An optical coder reads its disc through a small glass mask, and this part holds that mask under the circuit board. Measured down from the board's underside, the mask (13 × 13 × 0.5 mm) must have its lower face at 3.85 mm, and the spinning disc's surface is at 4.0 mm. The board is 1.6 mm thick and offers two 2.1 mm holes, 13 mm apart, centred over the mask. Photodiodes on the underside must see at least 9 mm square of it. At assembly the mask rests on a shim on the disc while the part is bonded to the board, so height must be free to adjust slightly. It runs near 100 °C; 4,000 a year.

The shim sets the critical height, so the part itself can be an ordinary moulding. PBT-GF30 stays stiff near 100 °C.

It is a frame, 16 × 15 mm at the board, with a 10 mm window that narrows to about 9.8 mm with the draft. The mask lies in a pocket 13.05 mm square and 0.3 mm deep, on a ledge 1.5 mm wide. The pocket locates it, yet 0.2 mm of the glass stands proud, so the frame keeps 0.35 mm from the disc. The pocket opens towards the disc, so the mask is glued to the ledge, clear of the window, before the frame goes in; nothing else keeps the glass off the disc once the shim is out.

Two tapered 2 mm pegs slide in the board's holes. The frame stops 0.25 mm short of the board, which is the adjustment left for the shim; adhesive on the pegs then fixes it. Window, outside and pegs are all drafted for a straight pull, so the mould needs no slide.

The model, in FreeCAD:

```python
"""Mask carrier. A frame round the photodiodes, with a pocket for the mask at its lower end.

z = 0 is the frame's top, 0.25 mm below the board's underside; Z points up to the board.
"""

import FreeCAD as App
import Part
from FreeCAD import Vector
from math import radians, tan

CODER_BEARING_WIDTH = 6  # 6900
CODER_BORE_RING_T = 1
CODER_SPRING_ROOM = 0.4
CODER_RING_AT = 3.5
CODER_SPRING_AT = CODER_RING_AT + CODER_BORE_RING_T + CODER_BEARING_WIDTH
HUB_AT = CODER_SPRING_AT + CODER_SPRING_ROOM
HUB_T = 3
HUB_NOSE = 0.6
DISC_T = 1.5
MASK_GAP = 0.15
MASK = 13
MASK_T = 0.5
DISC_AT = HUB_AT + HUB_NOSE + HUB_T
MASK_AT = DISC_AT + DISC_T + MASK_GAP
BOARD_AT = 20
BOARD_T = 1.6
CARRIER_W = 16
CARRIER_L = 15
CARRIER_WINDOW = 10
PEG_D = 2
PEG_PITCH = 13
MASK_SEAT, MASK_PLAY = 0.3, 0.05  # the mask lies in a pocket of the carrier
CARRIER_GAP = 0.25  # the pegs slide in the board until they are bonded
CARRIER_H = BOARD_AT - CARRIER_GAP - MASK_AT - MASK_T


def slope(length, angle):
    return length * tan(radians(angle))


def cone(d, length, draft, at):
    """A core pin or boss that narrows along +Z from its base point."""
    return Part.makeCone(d / 2, d / 2 - slope(length, draft), length, at)


def rounded_rectangle(width, length, radius, z, inset=0):
    """A centred wire at height z, moved inwards by inset; the corners keep their centres."""
    x, y = width / 2 - radius, length / 2 - radius
    r = radius - inset
    up = Vector(0, 0, 1)
    return Part.Wire([
        Part.makeLine(Vector(x + r, -y, z), Vector(x + r, y, z)),
        Part.makeCircle(r, Vector(x, y, z), up, 0, 90),
        Part.makeLine(Vector(x, y + r, z), Vector(-x, y + r, z)),
        Part.makeCircle(r, Vector(-x, y, z), up, 90, 180),
        Part.makeLine(Vector(-x - r, y, z), Vector(-x - r, -y, z)),
        Part.makeCircle(r, Vector(-x, -y, z), up, 180, 270),
        Part.makeLine(Vector(-x, -y - r, z), Vector(x, -y - r, z)),
        Part.makeCircle(r, Vector(x, -y, z), up, 270, 360),
    ])


# The frame narrows downwards
frame_h = CARRIER_H + MASK_SEAT
frame = Part.makeLoft([
    rounded_rectangle(CARRIER_W, CARRIER_L, 1.5, -frame_h, slope(frame_h, 1.5)),
    rounded_rectangle(CARRIER_W, CARRIER_L, 1.5, 0),
], True, True)

pocket_w = MASK + MASK_PLAY
pocket = Part.makeBox(pocket_w, pocket_w, MASK_SEAT,
                      Vector(-pocket_w / 2, -pocket_w / 2, -frame_h))

# The window narrows upwards
window = Part.makeLoft([
    rounded_rectangle(CARRIER_WINDOW, CARRIER_WINDOW, 1, -CARRIER_H),
    rounded_rectangle(CARRIER_WINDOW, CARRIER_WINDOW, 1, 0, slope(CARRIER_H, 1.5)),
], True, True)

pegs = [cone(PEG_D, BOARD_T + CARRIER_GAP, 1, Vector(x, 0, 0))
        for x in (-PEG_PITCH / 2, PEG_PITCH / 2)]

result = frame.cut(pocket).cut(window).multiFuse(pegs).removeSplitter()
Part.show(result)
```
